A robot's head travels in front of its beam, while the cable chain that feeds it runs behind. One piece has to tow the chain's end bracket and lead a 2.5 mm cable across. It fixes to the top edge of the head's column, which is 5 mm thick. From that edge's rear corner, the bracket's centre is 100 mm back, hanging underneath by two M3 screws 10 mm apart across. On the way, 2 mm back, the piece passes a slit in a cover that is open from 1 mm below the column's top to 4.5 mm above it. Chain and bracket hang on it with about 1 N. 120 a year.

The slit decides the thickness. Above the column's top it leaves 4.5 mm for arm and cable together, so a 1 mm strip leaves 3.5 mm for the 2.5 mm cable. Stainless steel is the stiff choice at that thickness and needs no coating where the cover passes close by.

The strip is 24 mm wide and 118 mm long, laser-cut flat and tumbled so that its edges do not cut the cable. Bending is small enough: 1 N at 100 mm lowers the end by 1 x 100³ / (3 x 193,000 x 2) = 0.9 mm. Sideways, the way the chain is towed, the 24 mm width makes it far stiffer.

Two M2.5 screws hold it to the column's edge, and clinch nuts take the bracket's M3 screws. The nuts must be the hardened stainless kind made for stainless sheet, 1 mm thick: ordinary ones are meant for softer sheet, and would not bite into this strip. A pair of 6 x 2 mm slots takes a tie for the cable.

The model, in FreeCAD:

```python
"""Cable arm. The origin is on the column's rear face, in the middle and 43 below its top edge; x runs across, y back, z up."""

import FreeCAD as App
import Part
from FreeCAD import Vector

CLEARANCE = {2.5: 2.9, 3: 3.4, 3.5: 3.9, 4: 4.5, 5: 5.5, 6: 6.6, 12: 13}
CLINCH = {3: (4.2, 6.3, 1.5), 4: (5.4, 7.9, 2)}  # hole, body, height


def both(half):
    return (-half, half)


PAN_T = 2
BEAM_Y = 376
BEAM = (40, 80)
TRAY_W = 36
WAY_Y = BEAM_Y + BEAM[0] + TRAY_W / 2
NECK_H = 42
WALL = 5
DUST_T = 1
COLUMN_TOP = 43
HEAD_Y = BEAM_Y - NECK_H
ARM = (24, 118)  # cable arm through the beam cover's slit


def panel(us, vs, radius):
    """A rounded plate between these limits, on top of the column."""
    plate = Part.makeBox(us[1] - us[0], vs[1] - vs[0], DUST_T, Vector(us[0], vs[0], COLUMN_TOP))
    corners = [e for e in plate.Edges if e.BoundBox.ZLength > DUST_T / 2]
    return plate.makeFillet(radius, corners)


def slot(x, y, length, width):
    """A slot along y, through the plate."""
    r = width / 2
    low, high = y - length / 2 + r, y + length / 2 - r
    z = COLUMN_TOP - 1
    a, b = Vector(x + r, low, z), Vector(x + r, high, z)
    c, d = Vector(x - r, high, z), Vector(x - r, low, z)
    wire = Part.Wire([
        Part.LineSegment(a, b).toShape(),
        Part.Arc(b, Vector(x, high + r, z), c).toShape(),
        Part.LineSegment(c, d).toShape(),
        Part.Arc(d, Vector(x, low - r, z), a).toShape(),
    ])
    return Part.Face(wire).extrude(Vector(0, 0, DUST_T + 2))


def holes(points, d):
    """Holes through the plate at these points."""
    return [Part.makeCylinder(d / 2, DUST_T + 2, Vector(x, y, COLUMN_TOP - 1)) for x, y in points]


arm = panel(both(ARM[0] / 2), (-WALL - 1, ARM[1] - WALL - 1), 2)
cuts = [slot(x, ARM[1] / 3, 6, 2) for x in both(6)]  # for a cable tie
cuts += holes([(x, -WALL / 2) for x in both(8)], CLEARANCE[2.5])
cuts += holes([(x, WAY_Y - HEAD_Y) for x in both(5)], CLINCH[3][0])

result = arm.cut(cuts)
Part.show(result)
```
